- The part carries four power pins through a vacuum wall, and keeps them apart from each other and from the earthed body.
- Datum: the axis of a Kovar sleeve with a 16 mm bore, 8 mm long. The part closes the sleeve's outer end. The inner end is held over 0.5 mm in a steel body, and at least 3 mm of sleeve between must stay free to flex.
- Pins: nickel-plated molybdenum, 2.4 mm, on an 8 mm circle, 90° apart.
- Both joints must be vacuum-tight, with leaks below 1e-9 mbar l/s. The joining metal needs a gap of about 0.05 mm on each side.
- Electrical: supplies of up to 55 V; at least 1 megohm to the body, cold.
- Load: air on one face, 0.1 N/mm² × 201 mm² = 20 N.
- 1e-10 mbar on the other face; bake at 250 °C.
- Quantity: 200 a year.

Alumina insulates, stands the bake and can be metallised and brazed. It also grows at nearly the same rate as Kovar and molybdenum, so the seals are not torn as they cool.

The disc is 15.9 mm across and its four holes are 2.5 mm. That leaves 0.05 mm on each side for the braze to creep into. Fired alumina scatters by about 1%, which on the rim is 0.16 mm, more than the whole gap. The disc is therefore fired with stock on its rim and ground to size. In a 2.5 mm hole the same scatter is only 0.025 mm.

At 4 mm thick, the disc gives the brazes a good depth and still leaves 3.5 mm of the sleeve free to flex.

About 2.7 mm of ceramic lies between each hole and the rim, and 3.2 mm between neighbouring holes, which is ample for 55 V. Both faces are plain.

CAD program (build123d, mm):

```python
"""Power insulator."""

from build123d import *

INSULATOR_D, INSULATOR_T, BRAZE_GAP = 16, 4, 0.1
PIN_D = 2.4
PIN_R = 4
PIN_ANGLES = (135, 225, 45, 315)
DOWN = (Align.CENTER, Align.CENTER, Align.MAX)


def polar(r, angle, z=0):
    return Rot(0, 0, angle) * Pos(r, 0, z)


d = INSULATOR_D - BRAZE_GAP

with BuildPart() as insulator:
    Cylinder(d / 2, INSULATOR_T, align=DOWN)
    with Locations(*[polar(PIN_R, a) for a in PIN_ANGLES]):
        Hole((PIN_D + BRAZE_GAP) / 2)

result = insulator.part
```
